A servo motor's interface board needs a splash-tight hood, 20,000 a year. Measured from the hood's lower edge and the axis on which its box swivels, the board is 22 mm wide, lies from -7 to 58.8, has its upper face at 20.4 and a screw hole at 8. M3 screws come from below at -13.5, through a post that ends at 20.4, and at 35.5, through the board. The floor below is 29 wide in front and 31 behind, from -22 to 73, with a seal under the hood's rim. The board's socket, 16 x 13.5, is centred 27.15 up and ends at 73; its 20 x 17.5 flange ends at 60.4 and carries a 2 mm foam gasket, to be pressed to 1.4. A sealed push-pull plug grips a 21 x 23 collar, 8 long.

The board hangs from the roof: three bosses end at 20.4, one for the board's own screw and two for the screws that close the box. Since the rear boss bears on the board, the board's thickness sets how far the case closes.

I die cast it in A380, with a slide for the collar, then tap the bosses and mill the collar. At the rim the side walls are 2.3 in front and 3.3 behind, and the room has 1.5° of draft.

The socket passes a window with 0.3 play. Inside the back stands a pad with only 0.5° of draft, 1.4 behind the socket's flange, so the foam is pressed almost evenly.

Round the collar run two milled grooves: one 1.8 wide for the plug's catches, and one 1.4 wide for a 1 mm O-ring. The back steps down to a low heel under the collar, which leaves room for the plug's hood.

The part in CadQuery (millimetres):

```python
"""Module case."""

import math
import cadquery as cq

DRAFT = 0.8
CORE_DRAFT = 2
STOCK = 0.5  # on machined faces of the castings
LEAD_IN = 0.5
PITCH = {3: 0.5, 4: 0.7, 5: 0.8, 6: 1, 8: 1.25, 17: 1}
DRILL_POINT = 140
BOARD_T = 1.6
CASE_FRONT, CASE_STEP, CASE_REAR, CASE_W, NOSE_W, CASE_H, CASE_WALL = -22, -4.5, 65, 31, 29, 42.5, 2.3
SHOULDER_H, SHOULDER_END, PANEL = 37, 24, (-3, 50, 16, 0.4)
BASE_T = 6
BASE_FLOOR = 2.5
BASE_END = 73
HEEL_H = 9
CASE_GAP = 0.2
POST_X, BOARD_SCREW_X, POST_D, POST_H, POST_THREAD = (-13.5, 35.5), 8, 6.4, 25, 9.5
PCB_TO = 58.8
JACK = (16, 13.5)
JACK_FLANGE = (20, 17.5)
JACK_FLANGE_T = 1.5
JACK_PLAY = 0.3
GASKET_PRESSED = 1.4
SEAT_DRAFT = 0.5
COLLAR, COLLAR_L, COLLAR_R = (21, 23), 8, 3  # takes the hood of a sealed push-pull RJ45 plug, of the kind of IEC 61076-3-106
LATCH_GROOVE = (1, 1.8, 0.7)
HOOD_GLAND = (4.2, 1.4, 0.75)
CASE_Z = BASE_T + CASE_GAP
BOSS_Z = POST_H + BOARD_T - CASE_Z
COLLAR_Z = BOSS_Z + JACK[1] / 2


def tan(degrees):
    return math.tan(math.radians(degrees))


def outline(corners):
    """A sketch through corners (x, y) or (x, y, radius)."""
    points = [c[:2] for c in corners]
    sketch = cq.Sketch().polygon(points + points[:1])
    for corner in corners:
        if len(corner) > 2 and corner[2]:
            nearest = cq.selectors.NearestToPointSelector((corner[0], corner[1], 0))
            sketch = sketch.reset().vertices(nearest).fillet(corner[2])
    return sketch.reset()


def section(corners):
    """Half a round part's section, from corners (diameter, z) or (diameter, z, radius)."""
    return outline([(c[0] / 2, *c[1:]) for c in corners])


def turned(corners):
    """A round part about Z, from the corners of its section."""
    return cq.Workplane("XZ").placeSketch(section(corners)).revolve(360, (0, 0, 0), (0, 1, 0))


def rounded(width, height, radius, at=(0, 0, 0)):
    return cq.Sketch().rect(width, height).vertices().fillet(radius).reset().moved(cq.Location(at))


def drill_depth(size, thread):
    """Full-diameter depth of the tap drill under a thread of that depth."""
    return thread + 2 * PITCH[size]


def point_length(diameter):
    return diameter / 2 / tan(DRILL_POINT / 2)


def tapped(size, thread):
    """A blind tapped hole that goes down from z = 0."""
    drill, depth = round(size - PITCH[size], 1), drill_depth(size, thread)
    return turned([(0, 1), (size, 1), (size, -thread), (drill, -thread), (drill, -depth), (0, -depth - point_length(drill))])


def pin(diameter, length, draft=CORE_DRAFT, corner=0.8):
    """A tapered pin or boss with a rounded end, that goes down from its root at z = 0."""
    tip = diameter - 2 * length * tan(draft)
    return turned([(0, 0), (diameter, 0), (tip, -length, min(corner, tip / 4)), (0, -length)])


def rib(inner, outer, root, tip, thickness):
    """A drafted rib along X, from x = inner to x = outer, and from its root to its tip in Z."""
    wide = thickness / 2 + abs(tip - root) * tan(CORE_DRAFT)
    profile = outline([(-wide, root), (-thickness / 2, tip, 1), (thickness / 2, tip, 1), (wide, root)])
    return cq.Workplane("YZ", origin=(inner, 0, 0)).placeSketch(profile).extrude(outer - inner)


def case_plan(z, inset=0.0):
    """The module from above: a narrower nose in front of the step."""
    side = [
        (CASE_FRONT + inset, NOSE_W / 2 - inset, 2 - inset),
        (CASE_STEP + inset, NOSE_W / 2 - inset, 0.4),
        (CASE_STEP + 1.5 + inset, CASE_W / 2 - inset, 0.4),
        (BASE_END - inset, CASE_W / 2 - inset, 2 - inset),
    ]
    return outline([(x, -y, r) for x, y, r in side] + side[::-1]).moved(cq.Location((0, 0, z)))


def case_room(z, inset=0.0):
    return rounded(
        CASE_REAR - CASE_FRONT - 2 * (CASE_WALL + inset),
        NOSE_W - 2 * (CASE_WALL + inset),
        2,
        ((CASE_FRONT + CASE_REAR) / 2, 0, z),
    )


def heel_core():
    return rounded(4, CASE_W - 6, 1.5, ((CASE_REAR + BASE_END) / 2 - 0.5, 0, 0))


CASE_DRAFT = 1.5
COLLAR_PLANE = cq.Plane(origin=(CASE_REAR, 0, COLLAR_Z), xDir=(0, 1, 0), normal=(1, 0, 0))
FLANGE_FROM = PCB_TO + 0.1 - CASE_REAR
BOSS_X = (POST_X[0], BOARD_SCREW_X, POST_X[1])


def collar_outline(x, grow=0.0):
    """The socket's collar, x behind the case."""
    return rounded(COLLAR[0] + 2 * grow, COLLAR[1] + 2 * grow, COLLAR_R + grow, (0, 0, x))


def gasket_seat():
    """A pad on the inside of the case's back, from the roof to below the gasket."""
    face = CASE_REAR + FLANGE_FROM + JACK_FLANGE_T + GASKET_PRESSED
    low, high = COLLAR_Z - JACK_FLANGE[1] / 2 - 1, CASE_H - CASE_WALL + 0.5
    corners = [(face - (z - COLLAR_Z) * tan(SEAT_DRAFT), z) for z in (low, high)] + [(CASE_REAR - 1, high), (CASE_REAR - 1, low)]
    return cq.Workplane("XZ").polyline(corners).close().extrude(NOSE_W / 2 - 1, both=True)


def module_case_casting():
    top, roof = CASE_H * tan(DRAFT), CASE_H - CASE_WALL
    start, end, width, depth = PANEL

    def window(x, grow):
        return rounded(JACK[0] + JACK_PLAY + grow, JACK[1] + JACK_PLAY + grow, 0.8, (0, 0, x))

    part = cq.Workplane("XY").placeSketch(case_plan(0), case_plan(CASE_H, top)).loft(ruled=True)
    # the back stands on a low heel
    back = outline([(CASE_REAR, HEEL_H, 0.8), (BASE_END + 1, HEEL_H - 0.4), (BASE_END + 1, CASE_H + 1), (CASE_REAR - top, CASE_H + 1)])
    part = part.cut(cq.Workplane("XZ").placeSketch(back).extrude(CASE_W, both=True))
    part = part.cut(cq.Workplane("XY").placeSketch(heel_core()).extrude(HEEL_H - BASE_FLOOR, taper=CORE_DRAFT))
    # the flanks fall away toward the nose
    for side in (1, -1):
        flank = (
            cq.Workplane("XZ")
            .workplane(offset=side * (NOSE_W / 2 - top + 0.1))
            .moveTo(CASE_STEP - 1, SHOULDER_H)
            .threePointArc(((CASE_STEP + SHOULDER_END) / 2, CASE_H - 1.7), (SHOULDER_END + 4, CASE_H + 0.1))
            .lineTo(CASE_STEP - 1, CASE_H + 1)
            .close()
            .extrude(side * 3)
        )
        part = part.cut(flank)
    part = part.cut(
        cq.Workplane("XZ")
        .polyline([(CASE_FRONT - 1, CASE_H - 9), (CASE_FRONT + 2.3, CASE_H + 1), (CASE_FRONT - 1, CASE_H + 1)])
        .close()
        .extrude(CASE_W, both=True)
    )
    name_panel = rounded(end - start, width, 1, ((start + end) / 2, 0, CASE_H))
    part = part.cut(cq.Workplane("XY").placeSketch(name_panel).extrude(-depth))
    part = part.union(
        cq.Workplane(COLLAR_PLANE)
        .placeSketch(collar_outline(-1.5, STOCK), collar_outline(COLLAR_L, STOCK / 2))
        .loft(ruled=True)
    )
    # room for the board
    part = part.cut(
        cq.Workplane("XY")
        .placeSketch(
            case_room(0),
            case_room(roof - 1, (roof - 1) * tan(CASE_DRAFT)),
            case_room(roof, roof * tan(CASE_DRAFT) + 1),
        )
        .loft(ruled=True)
    )
    part = part.union(gasket_seat())
    part = part.cut(cq.Workplane(COLLAR_PLANE).placeSketch(window(-4, 0), window(COLLAR_L, 0.45)).loft(ruled=True))
    boss = pin(POST_D + 1.2, roof + 0.5 - BOSS_Z, CASE_DRAFT)
    for x in BOSS_X:
        part = part.union(boss.translate((x, 0, roof + 0.5)))
    return part.union(rib(CASE_FRONT + CASE_WALL + 0.2, POST_X[0], roof + 0.5, BOSS_Z + 1, 2))


def collar_cut():
    """What is milled off round the collar: its stock, two grooves and the lead-in."""
    steps = [(0, 0)]
    for start, width, depth in (LATCH_GROOVE, HOOD_GLAND):
        steps += [(start, depth), (start + width, 0)]
    part = cq.Workplane(COLLAR_PLANE).placeSketch(collar_outline(0, 2)).extrude(COLLAR_L + 1)
    for (start, depth), (end, _) in zip(steps, steps[1:] + [(COLLAR_L - LEAD_IN, 0)]):
        part = part.cut(cq.Workplane(COLLAR_PLANE).placeSketch(collar_outline(start, -depth)).extrude(end - start))
    return part.cut(
        cq.Workplane(COLLAR_PLANE)
        .placeSketch(collar_outline(COLLAR_L - LEAD_IN), collar_outline(COLLAR_L + 1, -1 - LEAD_IN))
        .loft(ruled=True)
    )


part = module_case_casting()
screw_hole = tapped(3, POST_THREAD).rotate((0, 0, 0), (1, 0, 0), 180)
for x in BOSS_X:
    part = part.cut(screw_hole.translate((x, 0, BOSS_Z)))
part = part.cut(collar_cut())

result = part
```
